A radial fan blows dusty air into a forked sheet-metal outlet, which is bolted on when the machine is installed. Two of these parts, face to face, form that joint.

What it has to do:
- Fit the fan's discharge on one side: a rectangle 360 mm wide and 260 mm high outside, in 2 and 3 mm steel sheet.
- Fit the outlet on the other: the same outside size, in 1.2 mm sheet. Both are centred on the joint.
- Carry the outlet, which hangs out freely: 150 N, 300 mm in front of the joint.
- Keep fine dust in. The air here is above room pressure.
- Leave room for a spanner round the duct.

We need 400 a year, for dry indoor use.

Thin duct sheet can't hold a flat sealing face by itself, so each side gets a frame of 4 mm mild steel, laser cut in one piece, welded on and powder coated.

The opening is 354 x 254 mm, 3 mm a side inside the duct's outer face, so the edges of all the sheets stand on plate. The frame measures 428 x 328 mm outside.

Ten 9 mm holes for M8 bolts run round it, 22 mm outside the duct. A bolt flange of 18 mm then clears the duct by 13 mm, and 12 mm of plate remains from hole centre to rim. The outlet's weight makes 150 × 0.3 = 45 N m. Over 304 mm between top and bottom rows that is 148 N, shared by four bolts. Strength is no issue; the bolts are there to press the sealant, so they are never more than 152 mm apart along a side.

The hole pattern is symmetrical, so one part serves both sides.

The model, in CadQuery:

```python
"""Duct flange."""

import cadquery as cq

STRIP_T = 3
PLATE_T = 4
M8_HOLE = 9
FAN_H = 260
DUCT_W = 360
FLANGE_RIM = 34
BOLT_RIM = 22
DUCT_BOLTS = [(u * (DUCT_W / 2 + BOLT_RIM), v * (FAN_H / 2 + BOLT_RIM)) for u, v in
              [(u, v) for u in (-1, -1 / 3, 1 / 3, 1) for v in (-1, 1)] + [(-1, 0), (1, 0)]]

opening = (
    cq.Workplane("XY")
    .rect(DUCT_W - 2 * STRIP_T, FAN_H - 2 * STRIP_T)
    .extrude(PLATE_T)
    .edges("|Z")
    .fillet(2)
)

result = (
    cq.Workplane("XY")
    .rect(DUCT_W + 2 * FLANGE_RIM, FAN_H + 2 * FLANGE_RIM)
    .extrude(PLATE_T)
    .edges("|Z")
    .fillet(3)
    .cut(opening)
    .cut(cq.Workplane("XY").pushPoints(DUCT_BOLTS).circle(M8_HOLE / 2).extrude(PLATE_T))
)
```
